Three cables hang in upright loops between a robot's lift and its frame, and their fixed ends need a firm seat inside the lift bay; 300 seats are made a year. From the lower of two M4 threads in the outer face of the 4 mm bay wall, the other thread is 163 mm straight above, and a window in the wall reaches from 12 to 152 mm up, 155 mm forward and 35 mm back. The cables enter three upright M16 glands, whose seats lie 70 mm up, 27 mm forward, and 18, 48 and 78 mm inward of that face; the loops push with less than 10 N in all, but a fitter may lean on the last gland with 50 N, and other cables brush past the edges.

The threads are outside the wall and the glands inside, so the plate lies across the window and sends a shelf in through it. One piece of 3 mm mild steel with a single bend does this, and it can be pushed in from outside when the bay is already full.

The upper part is 50 mm wide and carries the bend. From there a 16 mm leg runs down to the lower screw, so the plate is held on both sides of the window and cannot tip. A round relief of 2 mm radius parts leg and bend, so the sheet does not tear.

The shelf is 30 mm wide, with three 16.3 mm holes. It is weakest at the hole nearest the wall, where 13.7 mm of width remain: 50 N at 60 mm gives 146 MPa there, under the steel's 235. The plate is tumbled before zinc plating, so that its edges do not cut the cables.

The model, in OpenSCAD:

```openscad
// Lift cable plate. Lies across the right wall's window. Its shelf reaches in and holds the fixed ends of the lift's cable loops upright.
// Origin on the floor in the middle of the robot; forward is -y, inward +x. The lower thread opens at x = -136, y = 60, z = 60.

$fn = 96;

SHEET = 3;
WEB = 4;
BAY_X = 132;
STRIP_Z = 223;
LIFT_GLAND_Y = 60;
LIFT_GLAND_FOOT = 60;
GLAND_HOLE = 16.3;
LIFT_GLANDS = [-58, -88, -118]; // x
SHELF_Y = 33; // the glands stand on it
SHELF_Z = 130;
SHELF_W = 30;
CLEAR_M4 = 4.5;
CORNER = 4;
eps = 0.01;

back = -BAY_X - WEB - SHEET;
root = SHELF_Z + 2 * SHEET;
tip = LIFT_GLANDS[0] + SHELF_W / 2;
y0 = LIFT_GLAND_Y - 8;
y1 = LIFT_GLAND_Y + 8;
low = LIFT_GLAND_FOOT - 8;
high = STRIP_Z + 8;
front = SHELF_Y - SHELF_W / 2;
relief = y0 - SHELF_Y - SHELF_W / 2;

function arc(c, r, from, to, steps = 24) =
    [for (i = [0:steps]) let (a = from + (to - from) * i / steps) c + r * [cos(a), sin(a)]];

// The flat sheet against the wall, drawn in y and z.
module plate() {
    difference() {
        union() {
            offset(r = CORNER) offset(delta = -CORNER)
                polygon([[front, root], [y0, root], [y0, low], [y1, low], [y1, high], [front, high]]);
            // square root of the shelf, running into the bend
            translate([front, root - SHEET])
                square([SHELF_W, 3 * SHEET]);
        }
        translate([y0 - relief / 2, root])
            circle(d = relief);
        for (z = [STRIP_Z, LIFT_GLAND_FOOT])
            translate([LIFT_GLAND_Y, z])
                circle(d = CLEAR_M4);
    }
}

// The section of the bent sheet, drawn in x and z; the inner radius is SHEET.
module bent() {
    centre = [back + 2 * SHEET, SHELF_Z + SHEET];
    polygon(concat(
        [[back, root]],
        arc(centre, 2 * SHEET, 180, 270),
        [[tip, SHELF_Z - SHEET], [tip, SHELF_Z]],
        arc(centre, SHEET, 270, 180),
        [[back + SHEET, root]]
    ));
}

difference() {
    union() {
        translate([back, 0, 0])
            rotate([90, 0, 90])
                linear_extrude(SHEET)
                    plate();
        translate([0, SHELF_Y, 0])
            rotate([90, 0, 0])
                linear_extrude(SHELF_W, center = true)
                    bent();
    }
    for (x = LIFT_GLANDS)
        translate([x, SHELF_Y, SHELF_Z - SHEET - eps])
            cylinder(d = GLAND_HOLE, h = SHEET + 2 * eps);
}
```
